A gearbox needs 6,000 small pinions a year for its fastest mesh. Each one is carried on the end of a hollow steel input shaft and overhangs its bearing.

- Speed and torque: 1,400 rpm and 3.75 N m, either way round, in oil.
- Mating wheel: 75 teeth, normal module 1, 20 degrees pressure angle, 12 degrees left-hand helix, profile shift -0.35, axis 44.98 mm away. The ratio is to be 5.77.
- Measured forwards from the end face of the input shaft, the wheel's teeth lie between 2 and 14 mm.
- The input shaft has an 11.00 mm bore, 15 mm deep, in a nose 17 mm across. A bearing sits on that nose, so nothing may stand out beyond its diameter.
- The nose may swell by no more than 0.02 mm.

75 / 5.77 gives 13 teeth. With so few, a profile shift of +0.35 thickens their roots, and it balances the wheel's shift at the given centre distance. The helix is right-hand. The teeth are 15.5 mm long and overlap the wheel by 2 mm at the shaft and 1.5 mm in front.

The nose has a wall of only 3 mm round the bore, too thin for a keyway, so the pinion is pressed in. The shank is 11.03 mm. Its 0.03 mm of interference gives about 166 MPa of pressure, which holds 0.12 x 166 x π x 11² x 14 / 2 = 53 N m, fourteen times the torque. The nose swells by 0.02 mm.

The shank is 14.5 mm long, so the tooth ends seat on the shaft's face and the shank stays within the 15 mm bore. It is also thinner than the 11.5 mm root circle, so the hob runs out freely over it. The pinion is turned, hobbed and carburised in 20MnCr5, and the shank is ground.

The part in CadQuery (millimetres):

```python
"""First pinion. Z runs backwards from its free front end; the input shaft's end face lies at z = 15.5."""

from math import acos, atan, cos, degrees, pi, radians, sin, tan
import cadquery as cq


def polar(r, angle):
    return r * cos(radians(angle)), r * sin(radians(angle))


module, count, shift = 1, 13, 0.35
HELIX, PRESSURE, BACKLASH = 12, 20, 0.06  # each gear is thinned by the backlash

# Root, pitch and tip radius.
pitch = module * count / 2 / cos(radians(HELIX))
root, tip = pitch + module * (shift - 1.25), pitch + module * (shift + 1)
lead = 2 * pi * pitch / tan(radians(HELIX))

start, width = 0, 15.5
journal = (11.03, 14.5)  # diameter, length
lead_in = 0.5


def teeth(start, width, over=0):
    """Helical involute teeth; the middle of a tooth lies on +X at z = 0."""
    pressure = atan(tan(radians(PRESSURE)) / cos(radians(HELIX)))
    base = pitch * cos(pressure)
    half = (pi / 2 + 2 * shift * tan(radians(PRESSURE))) / count - BACKLASH / 2 / pitch + tan(pressure) - pressure
    low = max(base, root)
    flank = [(r, degrees(half - tan(acos(base / r)) + acos(base / r))) for r in [low + (tip + over - low) * (i / 5) ** 1.5 for i in range(6)]]
    flank[0] = (root, flank[0][1])
    section = cq.Workplane("XY", origin=(0, 0, start))
    for i in range(count):
        middle = i * 360 / count + 360 * start / lead
        rising = [polar(r, middle - a) for r, a in flank]
        falling = [polar(r, middle + a) for r, a in reversed(flank)]
        section = (
            section.spline(rising)
            .threePointArc(polar(tip + over, middle), falling[0])
            .spline(falling)
            .threePointArc(polar(root, middle + 180 / count), polar(root, middle + 360 / count - flank[0][1]))
        )
    return section.close().twistExtrude(width, 360 * width / lead)


blank = (
    cq.Workplane("XY", origin=(0, 0, start))
    .circle(tip)
    .extrude(width)
    .edges("%CIRCLE")
    .chamfer(lead_in)
)

shaft = (
    cq.Workplane("XY", origin=(0, 0, start + width))
    .circle(journal[0] / 2)
    .extrude(journal[1])
    .faces(">Z")
    .edges()
    .chamfer(lead_in)
)

result = blank.intersect(teeth(start - 1, width + 2, over=0.1)).union(shaft)
```
